This cap closes the driven end of a music-box drum and takes its drive from a wheel beside it. z = 0 is the end of the drum's shell, positive outwards.

- Shell: 13 outside, 0.4 thick, with an open seam that wants to spread. At the seam is a notch 2 wide and 1.6 deep. Pin windows begin at z = -1.6.
- Axle: a 2 mm steel pin (m6), fixed in this cap to z = -2.2.
- Wheel: runs free on the axle, its 5 mm hub against this cap at z = 1.2. Two opposite pawls, 1.2 wide at radius 4.6, point at the cap. Their arms lie between z = 1.9 and 2.7, where the wheel's web begins.

One way the pawls must carry 37 N mm and not spread outwards; the other way they must click over. They should catch again within 10°. A 6 mm worm crosses 9.8 from the axis at z = 4. 50,000 a year.

Drive one way, slip the other, and hold a sprung shell shut: acetal does all three in one moulding, since it slides well and gives under a press fit.

The cup surrounds the shell with 1.2 mm walls, 1.6 deep, up to the pin windows. Twelve crush ribs bite 0.1 mm into the fit, so the seam cannot open. A key 1.8 wide, chamfered at its end, finds the notch before the ribs grip. The axle goes into a 1.95 bore, 3.4 deep, in a 5 mm hub.

On the outer face is a crown of 36 teeth, one every 10°, 0.4 high. One flank is upright for driving; the other is a 0.75 ramp for slipping. Each pawl pushes with 37 / 4.6 / 2 = 4 N. A rim of 10.7 bore stands 0.15 outside the pawls and backs them. It is 1.3 high and stops 0.2 short of the wheel's web.

CAD program (FreeCAD, mm):

```python
"""Gear cap."""

import FreeCAD as App
import Part
from FreeCAD import Vector
from math import radians, tan

AXLE_BORE = 1.95
LEAD_IN = 0.2
WALL = 2.5
DRAFT = 1
DRUM_Y = -1
DRUM_Z = 9.2
END_PLAY = 0.04
REAR_LUG_Y = 16.5
AXLE_L = 10
JOURNAL_L = 1.5
LEAN = tan(radians(DRAFT))
DRUM_D = 13
DRUM_L = 20
CAP_D, CAP_GRIP, CAP_WALL, HUB_D, HUB_L = 15.4, 1.6, 1.2, 5, 3
RIBS = 12
RIB_R = 0.2
RIB_TIGHT = 0.2
CAP_TIGHT = 0.06
KEY_W = 1.8
CROWN_TEETH, CROWN_R, CROWN_W, CROWN_H, CROWN_RAMP = 36, 4.6, 1.6, 0.4, 0.75
RIM_D, RIM_T, RIM_H = 10.7, 1, 1.3
WHEEL_Y = DRUM_Y + DRUM_L / 2 + CAP_WALL
WHEEL_L = round(REAR_LUG_Y - WALL / 2 + (DRUM_Z - HUB_D / 2 - WALL) * LEAN - END_PLAY / 2 - WHEEL_Y, 2)
Z = Vector(0, 0, 1)


def cap_cup():  # pressed over an end of the shell, which seats on z = 0; it keeps the seam from opening
    mouth = Vector(0, 0, -CAP_GRIP)
    rib = Part.makeCylinder(
        RIB_R, CAP_GRIP, Vector((DRUM_D - RIB_TIGHT) / 2 + RIB_R, 0, -CAP_GRIP)
    )
    ribs = [  # crush ribs
        rib.rotated(Vector(), Z, (i + 0.5) * 360 / RIBS) for i in range(RIBS)
    ]
    pocket = Part.makeCylinder((DRUM_D - CAP_TIGHT) / 2, CAP_GRIP, mouth).cut(ribs)
    lead_in = Part.makeCone(DRUM_D / 2 + LEAD_IN, DRUM_D / 2 - LEAD_IN, 2 * LEAD_IN, mouth)
    hub = Part.makeCylinder(HUB_D / 2, HUB_L, Vector(0, 0, -HUB_L))
    height = CAP_GRIP + CAP_WALL
    cup = Part.makeCone(CAP_D / 2, CAP_D / 2 - height * LEAN, height, mouth)
    cup = cup.cut(pocket).cut(lead_in).fuse(hub).removeSplitter()
    root = min(cup.Edges, key=lambda e: e.CenterOfMass.Length)  # the root of the hub
    return cup.makeFillet(CAP_WALL / 2, [root])


tooth_x = CROWN_R - CROWN_W / 2
tooth = Part.Face(Part.makePolygon([
    Vector(tooth_x, 0, CAP_WALL),
    Vector(tooth_x, CROWN_RAMP, CAP_WALL),
    Vector(tooth_x, 0, CAP_WALL + CROWN_H),
    Vector(tooth_x, 0, CAP_WALL),
])).extrude(Vector(CROWN_W, 0, 0))
crown = [
    tooth.rotated(Vector(), Z, 0.5 + i * 360 / CROWN_TEETH) for i in range(CROWN_TEETH)
]

key_x = DRUM_D / 2 - CAP_WALL * 3 / 4
key = Part.Face(Part.makePolygon([  # it finds the shell's notch before the ribs grip
    Vector(key_x, -KEY_W / 2, 0),
    Vector(key_x, KEY_W / 2, 0),
    Vector(key_x, KEY_W / 2, -CAP_GRIP + 2 * LEAD_IN),
    Vector(key_x, KEY_W / 2 - 2 * LEAD_IN, -CAP_GRIP),
    Vector(key_x, -KEY_W / 2 + 2 * LEAD_IN, -CAP_GRIP),
    Vector(key_x, -KEY_W / 2, -CAP_GRIP + 2 * LEAD_IN),
    Vector(key_x, -KEY_W / 2, 0),
])).extrude(Vector(CAP_WALL * 3 / 2, 0, 0))

top = Vector(0, 0, CAP_WALL)
rim_r = RIM_D / 2 + RIM_T
rim = Part.makeCone(  # a rim backs the pawls, which would spread if the drum is held
    rim_r, rim_r - RIM_H * LEAN, RIM_H, top
).cut(Part.makeCone(RIM_D / 2, RIM_D / 2 + RIM_H * LEAN, RIM_H, top))
bore_l = AXLE_L - WHEEL_L - JOURNAL_L
bore = Part.makeCylinder(  # ISO 2338 2 m6 is pressed to its floor
    AXLE_BORE / 2, bore_l, Vector(0, 0, CAP_WALL - bore_l)
)

result = cap_cup().fuse(key).fuse(rim).cut(bore).fuse(crown).removeSplitter()
Part.show(result)
```
